- One sheet of a servo motor's rotor core; the core is 50 mm long and holds ten poles. Datum: shaft axis.
- Shaft: 32 mm, with a key 6 mm wide and 50 mm long, round at both ends, whose top is at radius 18.5.
- Magnets: two rows of ten, each 16.5 wide, 4 thick and 25 long, flat underneath, crown at radius 34. They are glued on and must be placed evenly.
- The two rows must stand 3° apart to smooth the torque.
- Load: 25 N m over the whole core, 3,000 rpm. Low inertia is wanted.
- Quantity: the core takes 100 sheets, and 2,000 cores are built a year, so 200,000 sheets.

200,000 sheets a year justify a progressive die, and one die should serve both magnet rows. So the ten poles stand 1.5° off the keyway. Turn half of the stack over, and its poles stand 1.5° off the other way: 3° in all.

The sheet is 0.5 mm electrical sheet M330-50A, for which DC01 stands in the motor's parts list. Under surface magnets the flux in the core is nearly steady, so it loses little.

- Ten flats lie 30 mm from the axis, which puts the magnets' crowns at 34.
- Low ribs between the flats place each magnet within 0.07 mm a side. They are undercut to clear its lower edges.
- Ten triangular windows save inertia. Each points at the middle of a magnet, where the flux parts to both sides and the ring carries least.
- The bore is 32.04 mm, to slide over the shaft. The key's round ends leave 44 mm of straight flank, which bears on 88 sheets. Each of these passes 0.28 N m, about 16 N or 13 MPa.

CAD program (CadQuery, mm):

```python
"""Rotor lamination. The poles stand ROW_SKEW off the keyway; the rear half of the stack is turned over."""

import math
import cadquery as cq


def polar(radius, degrees):
    return radius * math.cos(math.radians(degrees)), radius * math.sin(math.radians(degrees))


def turned(points, degrees):
    c, s = polar(1, degrees)
    return [(x * c - y * s, x * s + y * c) for x, y in points]


SLIP = 0.02
SHEET = 0.5
POLES = 10
CORE_FLAT = 30
CORE_SEAT_R = 16
ROW_SKEW = 1.5
POCKET_W, POCKET_MOUTH, POCKET_H, POCKET_R = 17.3, 16.2, 1.2, 0.25  # undercut ribs clear the magnets' edges; their rounded noses place them within 0.07
WINDOW_FROM, WINDOW_TO, WINDOW_W = 21.5, 28, 8.5
KEY_W = 6
KEYWAY_TOP = 18.8


def plate(points, radius):
    """A sheet with a closed outline, its corners rounded."""
    outline = cq.Sketch().polygon([*points, points[0]]).vertices().fillet(radius)
    return cq.Workplane("XY").placeSketch(outline).extrude(SHEET)


def symmetric(half):
    return [*half, *[(-x, y) for x, y in reversed(half) if x]]


ROTOR_WINDOW = symmetric([(WINDOW_W / 2, WINDOW_FROM), (0, WINDOW_TO)])
MAGNET_POCKET = symmetric([(POCKET_MOUTH / 2, CORE_FLAT + POCKET_H), (POCKET_W / 2, CORE_FLAT)])
ROTOR_RIM = [p for k in range(POLES) for p in turned(MAGNET_POCKET, ROW_SKEW + 360 / POLES * k)]
ROTOR_KEYWAY = symmetric([(KEY_W / 2 + SLIP, CORE_SEAT_R - 3), (KEY_W / 2 + SLIP, KEYWAY_TOP)])

rim, window, keyway = plate(ROTOR_RIM, POCKET_R), plate(ROTOR_WINDOW, 1.2), plate(ROTOR_KEYWAY, 0.3)
bore = cq.Workplane("XY").circle(CORE_SEAT_R + SLIP).extrude(SHEET)

sheet = rim.cut(bore).cut(keyway)
for k in range(POLES):
    sheet = sheet.cut(window.rotate((0, 0, 0), (0, 0, 1), ROW_SKEW + 360 / POLES * k))

result = sheet
```
